A robot floor track rests on two long members, one under each guide rail. This is that member; 160 are needed a year, and one design should serve both sides.

Datum: middle of the length, the floor, the track's centre line.
- Foot plates, top at 75 mm, carry it every 930 mm.
- Rail pads lie on it with their underside at 255 mm; the rail's line is 250 mm from the centre line.
- Cross members are welded to its inner face, 200 mm from the centre line. Outward there is room to 320 mm.
- End caps are welded on at ±1,650 mm.
- Peak load 27 kN between two feet; sag at most 0.3 mm.
- On one side the inner face carries three switch holders at -1,265, 1,100 and 1,145, height 212, each on two M6 screws 42 apart, one above the other. A nut 21 mm across passes through, and the leads run hidden.
- Also there: a box on two M4 at -1,595 and -1,485, height 215; earth screws M6 at -1,620 and -1,585, and a lead exit at -1,470, all at height 110.
- Welding shop, spatter.

The heights of foot and pad fix 180 mm, and centring the member under the rail gives a width of 100. A rectangular S235 tube of 180 x 100 x 6, sawn to 3,300 mm, fits both. It welds easily and its hollow takes the switch leads.

Its second moment is about 13 x 10⁶ mm⁴. With 27 kN at the middle of a 930 mm span, simply supported, it sags 27,000 x 930³ / (48 x 210,000 x 13 x 10⁶) = 0.17 mm. The bending stress is about 44 MPa.

All holes are in the inner wall and are drilled in one jig. The switch openings and the lead exit are 24 mm, so the 21 mm nuts pass and one drill makes all four. The M6 and M4 threads are cut straight into the 6 mm wall.

Both beams get the same holes. On the side without switches they only vent the tube during welding, and the shop keeps one part.

The part in CadQuery (millimetres):

```python
"""Beam, drawn as the near one, which carries the switches. The origin is the middle of the tube, 165 mm above the floor and 250 mm from the track's centre line, which lies toward +y."""

import cadquery as cq

LENGTH = 3400
END_T = 10
INNER_X = LENGTH / 2 - END_T
CAP_T = 40
BEAM_L = 2 * (INNER_X - CAP_T)
BEAM_W, BEAM_H = 100, 180
BEAM_WALL, BEAM_R = 6, 12
BEAM_Z = 75
ROBOT_X = 980
STRIKE_XS = (-209, 569)
BUFFER_L = 66
BUFFER_X = BEAM_L / 2 - BUFFER_L
STROKE = (-BUFFER_X - ROBOT_X - STRIKE_XS[0], BUFFER_X - ROBOT_X - STRIKE_XS[1])  # from buffer to buffer
OVERTRAVEL = 35
BOND_X, TERMINAL_X, GROMMET_X, BOND_Z = -1620, -1585, -1470, 110  # on the near beam: the carriage's earth, the cabinet's earth, the switch leads
CAM_X = 120
CAM_L = 60
SWITCH_Z = 212
SWITCH_LEAD = 15
SWITCH_XS = [ROBOT_X + CAM_X + x for x in (STROKE[0] + OVERTRAVEL - SWITCH_LEAD - CAM_L / 2, 0, SWITCH_LEAD + CAM_L / 2)]  # tail limit, home, head limit
HOLDER_SCREWS = (-21, 21)
WALL_HOLE = 24
BOX_X = -1540
BOX_Z = 215
BOX_PITCH = 110

BEAM_TAPS = ([(6, x, SWITCH_Z + z) for x in SWITCH_XS for z in HOLDER_SCREWS]
             + [(4, BOX_X + s * BOX_PITCH / 2, BOX_Z) for s in (-1, 1)] + [(6, x, BOND_Z) for x in (BOND_X, TERMINAL_X)])
BEAM_HOLES = [(WALL_HOLE, x, SWITCH_Z) for x in SWITCH_XS] + [(WALL_HOLE, GROMMET_X, BOND_Z)]

bore = (
    cq.Workplane("XY")
    .box(BEAM_L, BEAM_W - 2 * BEAM_WALL, BEAM_H - 2 * BEAM_WALL)
    .edges("|X").fillet(BEAM_R - BEAM_WALL)
)
p = cq.Workplane("XY").box(BEAM_L, BEAM_W, BEAM_H).edges("|X").fillet(BEAM_R).cut(bore)

holes = cq.Workplane("XZ", origin=(0, BEAM_W / 2, 0))
for d, x, z in BEAM_TAPS + BEAM_HOLES:
    holes = holes.moveTo(x, z - BEAM_Z - BEAM_H / 2).circle(d / 2)

result = p.cut(holes.extrude(BEAM_WALL + 1))
```
